A mower blade, 5 mm thick with a 24.5 mm hole, swings freely under an 8 mm rotor arm and pulls outward with 7.4 kN at full speed. Its pivot, 600 a year, sits in an 18 mm reamed hole in the arm and is held by an M12 bolt and washer that come from above; it must carry the blade's weight, let it swing back from stones and stand sand and wet grass.

The bolt should clamp and not be sheared, so the bush takes the pull itself. Its 18.04 mm spigot is pressed into the arm. It is 7.5 mm long, 0.5 mm less than the arm's thickness, so the washer pulls the arm against the bush's shoulder.

Below it, a 24 mm journal, 5.5 mm long, gives the 5 mm blade 0.5 mm of play in height. The pressure there is 7,400 / (24 × 5) = 62 MPa. A 40 mm flange, 3 mm thick, keeps the blade from dropping off.

An M12 thread runs right through. It leaves a ring of about 142 mm² in the spigot, which sees 7,400 / 142 = 52 MPa in shear. Stone strikes add shocks to that, so I turn the bush from quenched and tempered 42CrMo4 bar, then zinc-plate it. All diameters are round one axis, which suits the lathe.

The model, in CadQuery:

```python
"""Blade bush."""

import cadquery as cq

BLADE_T = 5
CARRIER_T = 8
BLADE_BUSH_D, BLADE_BUSH_L, BLADE_BUSH_FLANGE, BLADE_BUSH_FLANGE_D, BLADE_SPIGOT = 24, BLADE_T + 0.5, 3, 40, 18

bore = 12
edge = 0.5

result = (
    cq.Workplane("XY", origin=(0, 0, -BLADE_BUSH_FLANGE))
    .circle(BLADE_BUSH_FLANGE_D / 2)
    .extrude(BLADE_BUSH_FLANGE)
    .faces(">Z")
    .workplane()
    .circle(BLADE_BUSH_D / 2)
    .extrude(BLADE_BUSH_L)
    .faces(">Z")
    .workplane()
    .circle((BLADE_SPIGOT + 0.04) / 2)
    .extrude(CARRIER_T - 0.5)
    .faces(">Z")
    .workplane()
    .hole(bore)
    .faces("<Z or >Z")
    .edges()
    .chamfer(edge)
)
```
